Sheet covers hide the frame beams along both sides of a treadmill. Staff take them off for cleaning, so the front end of each is held by something that fingers can undo.

From the inside of the beam upward:
- beam wall 6 mm thick, tapped M6;
- cover sheet 1.9 mm, with a 7 mm hole;
- soft rubber washer 1.5 mm thick and 34 mm across.

Fingers tighten it with about 1.5 N·m. Shoes knock it, and it is wiped with disinfectant. Nothing stands within 40 mm above the washer. We need 200 a year.

Fingers need something to hold, so the head is a knurled cylinder, 24 mm across and 24 mm high, with a 2 mm chamfer that is kind to hands and shoes. Head and thread are turned from one bar of 304 stainless. It needs no coating that disinfectant or wear could lift.

A plain head is too smooth for wet fingers. With a friction of about 0.3, 1.5 N·m takes a pinch of 1.5 / (0.3 × 0.024) = 208 N; fingers manage about 100 N, and so only 0.7 N·m. So the head's side has a straight knurl of 1 mm pitch and 0.4 mm depth, rolled on the same lathe. On its 45° flanks, skin holds (1 + 0.3) / (1 − 0.3) = 1.86 times the force that presses it. With only a quarter of the pinch on them, 100 N gives 100 × (0.25 × 1.86 + 0.75 × 0.3) × 0.024 = 1.7 N·m. The knurl ends 2 mm above the washer, so that it doesn't chafe the rubber.

Under the head, the shank reaches down 11 mm. Washer and sheet take 3.4 mm, so the tip passes right through the 6 mm wall and every turn of the wall's thread is used. The first 2 mm under the head are necked to 4.6 mm, where the threading tool runs out; that neck lies inside the washer and sheet.

Tightened by hand, the M6 pulls about 1.5 / (0.2 × 0.006) = 1,250 N. In the neck's 16.6 mm² that is 75 MPa.

The model, in CadQuery:

```python
"""Cover pin. z = 0 is the underside of its head, which lies on the washer, 3.4 above the beam's top face."""

from math import sqrt
import cadquery as cq

piece = (
    cq.Workplane("XZ")
    .polyline([
        (0, -11), (4.6 / 2, -11), (6 / 2, -10.3), (6 / 2, -2), (4.6 / 2, -2),
        (4.6 / 2, 0), (24 / 2, 0), (24 / 2, 22), (20 / 2, 24), (0, 24),
    ])
    .close()
    .revolve(360, (0, 0), (0, 1))
)

# Straight knurl of 1 mm pitch: 75 grooves, 0.4 deep, which run out in the chamfer
grooves = (
    cq.Workplane("XY", origin=(0, 0, 2))
    .polarArray(12, 360 * 0.5 / 75, 360, 75)
    .polygon(4, 0.57 * sqrt(2))
    .extrude(21)
)

result = piece.cut(grooves)
```
